This part carries a moving-iron ammeter's whole movement and insulates it. Origin: staff axis, panel face.

- Case: two posts at (±17.5, 7), tops at z = −2.5, with 4 mm pilots 1 high and 2.2 mm screws.
- Coil: 16 inside, live, from z = −7.7 to −28.2; pushed on from behind. Wire 1.9, pitch 2.2; the front lead leaves at −11.2° from x, and the turns run back from there clockwise, seen from the dial.
- Steel ring round the coil: 26 inside, top at −2.5, its open seam, 11.7 wide and centred 36.9° from x, to be keyed.
- Moving vane: sweeps radius 5.9 down to −24.2.
- Rear jewel screw: M2, 4 long, face at −28.7.
- Damper drum: 2.9 across, z = −28 to −26.5, in silicone fluid.
- Fixed vane's foot: 4 wide, underside at −0.8, slides 0.7 each way along a line 57.5° from x; screw at (−2.6, −9.0). Its leg hangs in the bore to −24.8, within radius 6.1 at the end of the slide.
- Bridge: underside at 5.7, 1.5 holes at x = ±14.2, screws at ±10.6.
- Dial: underside at 5.5, screws at ±19.5.

End play is 0.05 mm, in air from −20 to 60 °C. Plastic rated V-0. 20,000 a year.

One moulding holds both bearings' seats, so few tolerances add up. PBT with 30% glass, rated V-0, stays stable; nylon would take up water and swell by more than the 0.05 end play. Cold takes up some of that play. From 20 to −20 °C, over 35 mm, PBT shrinks by about 0.04 along its glass (30 × 10⁻⁶ per °C) and the aluminium staff by 0.03 (23 × 10⁻⁶), so about 0.04 of play is left. Across the glass (about 80 × 10⁻⁶) PBT would shrink by 0.11, and the pivots would bind. So the tool must fill the tube from one end, to lay the glass along it, and the play is still to be measured at −20 °C on the first mouldings.

The coil goes on from behind, so there is a flange at the front only, and the tool opens straight without a slide. The tube is 15.9 outside, for the coil's 16. Its bore is 13.3, which clears the moving vane by about 0.5 at the deep end, and the fixed vane's leg by about 0.3 at the end of its slide.

The tube's floor rises into a sharp-lipped well, 3.6 across. The lip is 0.9 above the drum, to keep the fluid in. The jewel's hole below is tapped after moulding.

One post's pilot enters a round hole and the other a slot, so spacing errors don't bind. Pillars with 1.4 pegs place the bridge. A spigot and a key hold the steel ring. A shallow channel guides the fixed vane's foot, and the boss under its screw is also the coil's rest.

CAD program (CadQuery, mm):

```python
"""Bobbin."""

from math import acos, atan2, degrees, hypot, radians, tan
import cadquery as cq

WALL = 2
DRAFT = 1
POST_X = 17.5
POST_Y = 7
POST_PEG_D = 4
AXIS_Y = -9
DIAL_Z = 5.5
DIAL_SCREW_X = 19.5
SWEEP = 90
TERMINAL_X = 12.7
TERMINAL_Y = 9
SCREW_L = 6.5
PILOT_D = 1.75
CLEAR_D = 2.5
BOSS_D = 4.6
DECK_Z, DECK_R, EARS = -0.5, 15, (44, 14, 2.5)
EAR_BOSS_D, EAR_BOSS_H = 6.4, 1.2
BORE_D, TUBE_D, BORE_Z, TUBE_FLOOR = 13.3, 15.9, -28, 1.5
WELL_D, WELL_BOSS_D, WELL_LIP_D, WELL_LIP_Z = 3.6, 6.8, 5.6, -25.6
WIRE_D = 1.9
COIL_R = 8.95
COIL_PITCH = 2.2
COIL_Z = -8.7
SHIELD_D = 26
SHIELD_T = 0.8
SPIGOT_H, SPIGOT_WALL, SEAM_KEY = 3, 1.5, (1.8, 11.4)
UNDER_Z = DECK_Z - WALL
BRIDGE_T = 1.2
BRIDGE_Z = 5.7
BRIDGE_SCREW_X = 10.6
PILLAR_L = 7.4
DOWEL_X = 14.2
DOWEL_D = 1.4
JEWEL_D = 2
JEWEL_L = 4
JEWEL_CUP = 0.4
END_PLAY = 0.05
LEVER_Z = BRIDGE_Z + BRIDGE_T
STAFF_Z = -28
PIVOT_OUT = 1.1
VANE_LEAD = 12.5
FIXED_T = 0.5
FIXED_W = 4
FIXED_Y = -3.7
FOOT_SET = 1
FIXED_SCREW_X = -9
FOOT_Y, FOOT_Z = FIXED_Y + FOOT_SET, DECK_Z - 0.3  # floor of the channel that guides the fixed vane
VANES = cq.Location((0, 0, 0), (0, 0, 1), SWEEP / 2 + VANE_LEAD)  # the moving vane's weight lies opposite the pointer
VANE_SCREW = VANES * cq.Location((FIXED_SCREW_X, FOOT_Y, 0))
VANE_SCREW_X, VANE_SCREW_Y, _ = VANE_SCREW.toTuple()[0]
WELL_Z = STAFF_Z - PIVOT_OUT - END_PLAY / 2 + JEWEL_CUP
TAIL_Z = WELL_Z - JEWEL_L
VANE_HOLE_Z = FOOT_Z + FIXED_T - SCREW_L - 0.6
LEAD_REACH = hypot(TERMINAL_X, TERMINAL_Y - AXIS_Y)
LEAD_ANGLE = degrees(atan2(TERMINAL_Y - AXIS_Y, TERMINAL_X) - acos(COIL_R / LEAD_REACH))  # where the front lead leaves the coil
SEAM_ANGLE = LEAD_ANGLE + degrees(acos(2 * COIL_R / (SHIELD_D + SHIELD_T)))


def pair(x, y=0):
    return [(-x, y), (x, y)]


def post(d, z0, z1, draft=0.0, at=((0, 0),)):
    """Round bosses or holes, d across at z0, that narrow toward z1."""
    base, axis, h = cq.Vector(0, 0, z0), cq.Vector(0, 0, z1 - z0), abs(z1 - z0)
    if draft:
        solid = cq.Solid.makeCone(d / 2, d / 2 - h * tan(radians(draft)), h, base, axis)
    else:
        solid = cq.Solid.makeCylinder(d / 2, h, base, axis)
    return cq.Workplane("XY").pushPoints(list(at)).eachpoint(lambda loc: solid.moved(loc))


def level(z):
    return cq.Workplane("XY", origin=(0, 0, z))


jewel_hole = JEWEL_D

vane_screw_angle = degrees(atan2(VANE_SCREW_Y, VANE_SCREW_X))
behind = (LEAD_ANGLE - vane_screw_angle) / 360  # turns from the front lead
rest_z = COIL_Z - behind * COIL_PITCH + WIRE_D / 2 + 0.1

ears = level(UNDER_Z).center(0, POST_Y / 2).rect(*EARS[:2]).extrude(WALL).edges("|Z").fillet(EARS[2])
bobbin = (
    level(UNDER_Z).circle(DECK_R).extrude(WALL)
    .union(ears)
    .union(post(EAR_BOSS_D, DECK_Z, DECK_Z + EAR_BOSS_H, at=pair(POST_X, POST_Y)))
    .cut(post(CLEAR_D, UNDER_Z, DECK_Z + EAR_BOSS_H, at=pair(POST_X, POST_Y)))
)

# a hole and a slot for the posts' pilots
bobbin = bobbin.cut(
    level(UNDER_Z).center(-POST_X, POST_Y).circle(POST_PEG_D / 2 + 0.05).extrude(EAR_BOSS_H)
).cut(
    level(UNDER_Z).center(POST_X, POST_Y).slot2D(POST_PEG_D + 0.6, POST_PEG_D + 0.1).extrude(EAR_BOSS_H)
)

spigot = post(SHIELD_D - 0.2, UNDER_Z, UNDER_Z - SPIGOT_H).edges("<Z").chamfer(0.3)
spigot = spigot.cut(post(SHIELD_D - 2 * SPIGOT_WALL, UNDER_Z, UNDER_Z - SPIGOT_H))
# key in the shield's seam
key = (
    level(UNDER_Z)
    .transformed(rotate=(0, 0, SEAM_ANGLE))
    .center(SHIELD_D / 2 - 0.9, 0)
    .rect(*SEAM_KEY)
    .extrude(-SPIGOT_H)
)
bobbin = (
    bobbin.union(spigot)
    .union(key)
    .union(post(TUBE_D, UNDER_Z, BORE_Z - TUBE_FLOOR, 0.6))
    .union(post(WELL_BOSS_D, BORE_Z - TUBE_FLOOR, TAIL_Z, DRAFT))
)
bobbin = (
    bobbin.edges("%CIRCLE")
    .filter(lambda e: e.Center().z < 0 and WELL_BOSS_D - 0.1 < 2 * e.radius() < TUBE_D + 0.1)
    .fillet(0.6)
)

# boss for the vane's screw; the coil rests on it
vane_boss = (
    level(UNDER_Z)
    .center(VANE_SCREW_X * 0.75, VANE_SCREW_Y * 0.75)
    .slot2D(hypot(VANE_SCREW_X, VANE_SCREW_Y) / 2 + BOSS_D - 0.3, BOSS_D - 0.3, vane_screw_angle)
    .extrude(rest_z - UNDER_Z, taper=DRAFT)
)
bobbin = (
    bobbin.union(vane_boss)
    .cut(post(BORE_D, DECK_Z, BORE_Z, 0.6))
    .union(post(WELL_LIP_D, BORE_Z, WELL_LIP_Z, DRAFT))  # a sharp lip, wiped with barrier film, keeps the fluid from creeping out
    .cut(post(WELL_D + 0.04, WELL_LIP_Z, WELL_Z, 0.6))  # damper well
    .cut(post(jewel_hole, WELL_Z, TAIL_Z))
)

pillars = (
    level(DECK_Z)
    .pushPoints(pair(BRIDGE_SCREW_X + PILLAR_L / 2 - BOSS_D / 2))
    .slot2D(PILLAR_L, BOSS_D)
    .extrude(BRIDGE_Z - DECK_Z, taper=DRAFT)
)
bobbin = (
    bobbin.union(pillars)
    .union(post(DOWEL_D, BRIDGE_Z, LEVER_Z, DRAFT, at=pair(DOWEL_X)))
    .cut(post(PILOT_D, BRIDGE_Z, LEVER_Z - SCREW_L - 0.7, at=pair(BRIDGE_SCREW_X)))
    .union(post(BOSS_D, DECK_Z, DIAL_Z, DRAFT, at=pair(DIAL_SCREW_X)))
    .cut(post(PILOT_D, DIAL_Z, UNDER_Z, at=pair(DIAL_SCREW_X)))
    .cut(post(PILOT_D, DECK_Z, VANE_HOLE_Z, at=[(VANE_SCREW_X, VANE_SCREW_Y)]))
)

channel = (
    level(FOOT_Z)
    .center(VANE_SCREW_X, VANE_SCREW_Y)
    .transformed(rotate=(0, 0, SWEEP / 2 + VANE_LEAD))
    .rect(DECK_R, FIXED_W + 0.3)
    .extrude(DECK_Z - FOOT_Z)
)
bobbin = bobbin.cut(channel)

result = bobbin
```
